A remote car key has a panic alarm button at the rear of its face, a long bar across the key. It must stand out from three black buttons, and must click when pressed at one end only.

Origin: centre of its opening, at the underside of the housing's roof; forward is positive. The opening is 15.4 across the key and 5.1 along it, with round ends. The outer face is about 1.7 above. A flat deck lies 2.3 below, with a Ø4 hole centred 0.6 forward; in it is a sprung rubber pad, Ø3.2, top at 2.4 below, to be preloaded by 0.2. The deck's rim passes 2.7 behind the origin; from 6.3 to either side it turns 47° forward.

The switch clicks after about 0.8 mm of travel at the pad. Stop the bar at 1.1, on the deck, under 30 N. We make 300,000 a year.

Pressing one end is the hard case. The bar then pivots on its far end, and the middle moves half as far as the pressed end. With a flat underside 1.4 mm above the deck, the middle would get only 0.7 mm and the switch would stay silent. So the underside rises from 3 mm off centre toward both ends, by about 0.4 mm. The end can now sink 1.8 mm and the middle 0.9, which is close to the click, so it needs a test.

The bar is red ABS, injection moulded and cored from below, 15 x 4.7 mm, with 0.22 mm of play in its opening. The hidden flange is 0.7 mm wide, but the deck's rim trims it at the rear, so its front side and ends hold the bar in.

The Ø3 stem stands 0.6 mm forward, over the pad, and presses it 0.2 mm. A bar across the stem lands on the deck at 1.1 mm. The top is flat with 0.4 mm edge radii.

The model, in FreeCAD:

```python
"""Panic button.

x runs forward from the centre of the opening; z = 0 is the flange's underside, 0.9 below the underside of the roof.
PANIC, SWITCH_AT, MODULE_END, DECK_TOP and the _Z heights are places on the whole key, with heights from its back.
"""

import math

import FreeCAD as App
import Part
from FreeCAD import Vector

RIB = 1
PLAY = 0.1
DRAFT = 0.6
INSIDE_R = 0.25
ROOF_Z = 12.5
PANIC = (-36.6, 0)
PANIC_L = 15
PANIC_W = 4.7
FLAT_H = 2.8
CAP_EDGE_R = 0.4
FLANGE, FLANGE_T, CAP_WALL, CAP_CORE_H = 0.7, 0.9, 1, 1.1
CAP_Z = ROOF_Z - FLANGE_T
STEM_D, STEM_BORE, STOP_L, STOP_W, STROKE = 3, 1.1, 6.2, 1.1, 1.1  # a bar across the stem lands on the deck
ROCKER_Y, ROCKER_H = 3, 0.45  # the panic bar is relieved toward its ends, so that it clicks when pressed at one
SWITCH_AT = (-36, 0)  # the switch, under the rubber pad
MODULE_END, MODULE_END_R = [(-23.5, 15.3), (-32.5, 14.1), (-40.4, 6.8)], 2.5
CASE_WALL = 1
RIM_T = 1.05
DECK_Z = 9.2
DECK_TOP = DECK_Z + CASE_WALL
SKIN_T = 0.5
PAD_T = 1.4
PAD_PRESS = 0.2
SKIN_Z = DECK_Z - SKIN_T
STEM_Z = SKIN_Z + PAD_T - PAD_PRESS  # the pad holds its cap up, and still stands 0.3 clear of its switch

UP = Vector(0, 0, 1)


def polygon_face(points):
    return Part.Face(Part.makePolygon(points + points[:1]))


def edges_at(shape, z):
    """The edges that lie flat at height z."""
    return [e for e in shape.Edges if all(abs(v.Z - z) < 1e-5 for v in e.Vertexes)]


def cap_block(height, grow=0, draft=0):
    """The cap's round-ended outline, raised to a height and narrowing upward by the draft."""
    r = PANIC_W / 2 + grow
    top_r = r - height * math.tan(math.radians(draft))
    end_y = (PANIC_L - PANIC_W) / 2

    middle = polygon_face(
        [Vector(-r, -end_y, 0), Vector(-top_r, -end_y, height), Vector(top_r, -end_y, height), Vector(r, -end_y, 0)]
    ).extrude(Vector(0, 2 * end_y, 0))
    end = polygon_face(
        [Vector(0, end_y, 0), Vector(0, end_y, height), Vector(top_r, end_y, height), Vector(r, end_y, 0)]
    ).revolve(Vector(0, end_y, 0), UP, 180)
    other_end = end.rotated(Vector(0, 0, 0), UP, 180)
    return middle.multiFuse([end, other_end]).removeSplitter()


def module_end():
    """The room for the flange within the deck's rim, symmetric about the key's long axis."""
    inset = RIM_T + 2.5 * PLAY
    ring = MODULE_END + [(x, -y) for x, y in MODULE_END[::-1]]
    outline = polygon_face([Vector(x - PANIC[0], y - PANIC[1], 0) for x, y in ring])
    room = outline.makeOffset2D(-inset).extrude(Vector(0, 0, FLANGE_T))
    corners = [e for e in room.Edges if e.BoundBox.ZLength > FLANGE_T / 2 and e.CenterOfMass.x < 0]
    return room.makeFillet(MODULE_END_R - inset, corners)


def cap(height):
    """A hollow cap. Its flange stops under the roof, its stem presses the rubber pad, and its stop bar lands on the deck."""
    stem_x, stem_y = SWITCH_AT[0] - PANIC[0], SWITCH_AT[1] - PANIC[1]
    stop_z = DECK_TOP + STROKE - CAP_Z
    stem_h = CAP_Z + CAP_CORE_H - STEM_Z

    flange = cap_block(FLANGE_T, FLANGE).common(module_end())
    core = cap_block(CAP_CORE_H, -CAP_WALL, DRAFT)
    core = core.makeFillet(INSIDE_R, edges_at(core, CAP_CORE_H))
    web_l = PANIC_W - CAP_WALL
    web = Part.makeBox(web_l, STOP_W, CAP_CORE_H, Vector(-web_l / 2, -STOP_W / 2, 0))
    stop = Part.makeBox(
        STOP_L, STOP_W, FLANGE_T - stop_z, Vector(stem_x - STOP_L / 2, stem_y - STOP_W / 2, stop_z)
    )
    stem_base = Vector(stem_x, stem_y, STEM_Z - CAP_Z)
    stem = Part.makeCylinder(STEM_D / 2, stem_h, stem_base)
    bore = Part.makeCylinder(STEM_BORE / 2, stem_h, stem_base)

    body = flange.fuse(cap_block(height, draft=DRAFT)).cut(core)
    body = body.multiFuse([web, stop, stem]).cut(bore).removeSplitter()
    return body.makeFillet(INSIDE_R, edges_at(body, stem_base.z))


def flat_cap():
    body = cap(FLAT_H)
    return body.makeFillet(CAP_EDGE_R, edges_at(body, FLAT_H))


relief = polygon_face(
    [
        Vector(-PANIC_W, ROCKER_Y, 0),
        Vector(-PANIC_W, PANIC_L / 2 + RIB, 0),
        Vector(-PANIC_W, PANIC_L / 2 + RIB, ROCKER_H),
    ]
).extrude(Vector(2 * PANIC_W, 0, 0))

result = flat_cap().cut(relief).cut(relief.mirror(Vector(0, 0, 0), Vector(0, 1, 0))).removeSplitter()
Part.show(result)
```
